Steel racks of up to 1,000 kg rest on a robot's turning disc, held by nothing but friction. We want a pad for the disc's upper face.

The disc's flat top is 656 mm across. Twelve screw heads lie flush in it and reach out to a 422 mm circle; fitters need them, and four lifting threads farther in, without disturbing the pad. A camera looks up through a 90 mm hole in the centre.

The rack's underside is flat. Its centre of mass may be 0.9 m above the disc and 50 mm off its middle. The robot brakes at 1.7 m/s², and the disc can twist the rack with up to 470 N m. Rack and disc must not touch, metal to metal. Up to 5 mm of height is free. The pad wears, and the warehouse's own fitters will replace it. Dry, dusty air, 5 to 40 °C. One per robot, 1,000 a year.

A flat ring does the job: 650 mm outside, 440 mm inside and 2 mm thick. The bore leaves all screw heads, lifting threads and the camera's view free. The outer edge stays 3 mm inside the disc's flat.

Braking needs a friction of 1.7 / 9.81 = 0.17. The peak twist, at a mean radius of 276 mm, needs 470 / (9,810 × 0.276) = 0.17. Dry rubber on steel normally gives 0.5 or more, though dust lowers it, so grip should be tried on a dirty pad.

The wide ring also steadies the rack. Braking moves its weight by 0.9 × 1.7 / 9.81 = 156 mm, and with the 50 mm offset that is 206 mm, inside the 325 mm radius. Spread over the ring, the full load presses with only 0.055 MPa, so 2 mm of NBR keeps the metals apart.

The pad is die-cut from sheet and bonded on, so a worn one is peeled off and replaced with the disc in place.

The part in OpenSCAD (millimetres):

```openscad
// Friction pad.

$fn = 360;

PAD_D = 650;
PAD_BORE = 440;
PAD_T = 2;

eps = 0.01;

difference() {
    cylinder(d = PAD_D, h = PAD_T);
    translate([0, 0, -eps])
        cylinder(d = PAD_BORE, h = PAD_T + 2 * eps);
}
```
